Design the rotor of a small water pump that must move 0.75 L/s against 0.05 bar, at 2,400 rpm, clockwise seen from above. It hangs on a motor shaft of 3.175 mm that comes down through the pump room's ceiling. Taking the ceiling as datum, the floor lies 17 mm below, with a 26 mm inlet in its middle, and the housing's tongue comes within 22.8 mm of the axis. The shaft ends at 14 mm. It has a flat, 1.1 mm from its axis, from the tip up to 4 mm, and a groove for a 2.3 mm E-clip at 12.1 to 12.7 mm. Torque is 0.045 N m, or 0.1 at its peak. The water is chlorinated and carries fine silt. We build 50,000 pumps a year.

At 38 mm across, the tips run at π × 0.038 × 40 = 4.8 m/s. That could raise at most ρu² = 23 kPa, over four times the 5 kPa needed, which leaves room for slip and losses. It also clears the tongue by 3.8 mm.

Six blades curve backward from the inlet and hang from a 2 mm disc. With no lower disc, the part comes from a simple two-part mould. The blades end 0.9 mm above the floor, and the disc runs 1.5 mm under the ceiling.

Acetal takes up little water and bears the load of the flat. Chlorine is its weak spot and slowly attacks its surface, so the grade must be a copolymer that its maker rates for chlorinated pool water. The D-shaped bore grips over 7.8 mm, so 0.045 N m presses on its edge with about 13 MPa, and the peak with 29. The bore is 0.05 mm under the shaft's size, so it sits without rattle. Where its flat ends, the shaft's step stops it from rising, and the clip holds it from below. A cone at the top leads the shaft in.

The part in build123d (millimetres):

```python
"""Impeller. z points up along the shaft: the ceiling lies at PUMP_TOP (186) and the floor at 169."""

import math
from build123d import *

DRAFT = 1
HEAD_Z = 166.5
PUMP_TOP = 186
IMPELLER_D = 38
BLADES = 6
SHAFT_END, SHAFT_FLAT, FLAT_TOP, CLIP_Z = 172, 1.1, 182, 173.3
MOTOR_SHAFT = 3.175


def slope(degrees):
    return math.tan(math.radians(degrees))


def outline(corners, grow=0):
    """A closed wire through corners (u, v) or (u, v, radius), moved outward by grow."""
    spots = [Vector(c[0], c[1]) for c in corners]
    hand = math.copysign(1, sum(a.cross(b).Z for a, b in zip(spots, spots[1:] + spots[:1])))
    bends = []
    for before, spot, after, corner in zip(spots[-1:] + spots, spots, spots[1:] + spots[:1], corners):
        a, b = (spot - before).normalized(), (after - spot).normalized()
        spot += Vector(a.Y + b.Y, -a.X - b.X) * (hand * grow / (1 + a.dot(b)))
        radius = max(corner[2] + grow * math.copysign(1, a.cross(b).Z * hand), 0.3) if corner[2:] else 0
        back = radius * slope(a.get_angle(b) / 2)
        bends.append((spot - a * back, a, spot + b * back))
    edges = []
    for (start, way, end), following in zip(bends, bends[1:] + bends[:1]):
        edges += [Edge.make_tangent_arc(start, way, end)] if start != end else []
        edges.append(Edge.make_line(end, following[0]))
    return Wire(edges)


def prism(corners, start, end, draft=0, grow=0, on=Plane.XY):
    """The outline extruded from start to end along the plane's normal; with draft it narrows on the way."""
    first = on.offset(start) * outline(corners, grow)
    if not draft:
        return Solid.extrude(Face(first), on.z_dir * (end - start))
    return Solid.make_loft([first, on.offset(end) * outline(corners, grow - abs(end - start) * slope(draft))], ruled=True)


def post(at, d, start, end, draft=0, on=Plane.XY):
    """A round post of diameter d at start, which narrows by draft toward end."""
    foot, tall = Plane(on.from_local_coords((*at, start)), z_dir=on.z_dir * (end - start)), abs(end - start)
    return Solid.make_cone(d / 2, d / 2 - tall * slope(draft), tall, foot) if draft else Solid.make_cylinder(d / 2, tall, foot)


def spun(corners, grow=0, angle=360):
    """The section (radius, z) revolved about z."""
    return Solid.revolve(Face(Plane.XZ * outline(corners, grow)), angle, Axis.Z)


def brick(x, y, z):
    return Solid.make_box(*(abs(b - a) for a, b in (x, y, z)), Plane((min(x), min(y), min(z))))


def cut(*tools):
    add(list(tools), mode=Mode.SUBTRACT)


top = PUMP_TOP - 1.5
with BuildPart() as impeller:
    add(spun([(0, top + 0.8), (3.6, top + 0.8), (3.7, top), (IMPELLER_D / 2, top), (IMPELLER_D / 2, top - 2), (4.2, top - 2), (3.6, CLIP_Z + 0.7, 0.5), (0, CLIP_Z + 0.7)]))
    blade = prism([(11, 0), (15.4, 9.6, 9), (6.7, 18.3), (5.5, 17.1), (13.4, 9.2, 7.3), (9.5, 0.7)], top - 1, HEAD_Z + 3.4, DRAFT)
    add([blade.rotate(Axis.Z, 360 / BLADES * k) & post((0, 0), IMPELLER_D - 0.1, top, 160, DRAFT) for k in range(BLADES)])
    cut(post((0, 0), MOTOR_SHAFT - 0.05, SHAFT_END, 190) - brick((SHAFT_FLAT, 3), (-3, 3), (170, FLAT_TOP - 0.2)), post((0, 0), 4.4, top + 0.8, FLAT_TOP + 1, 14))

result = impeller.part
```
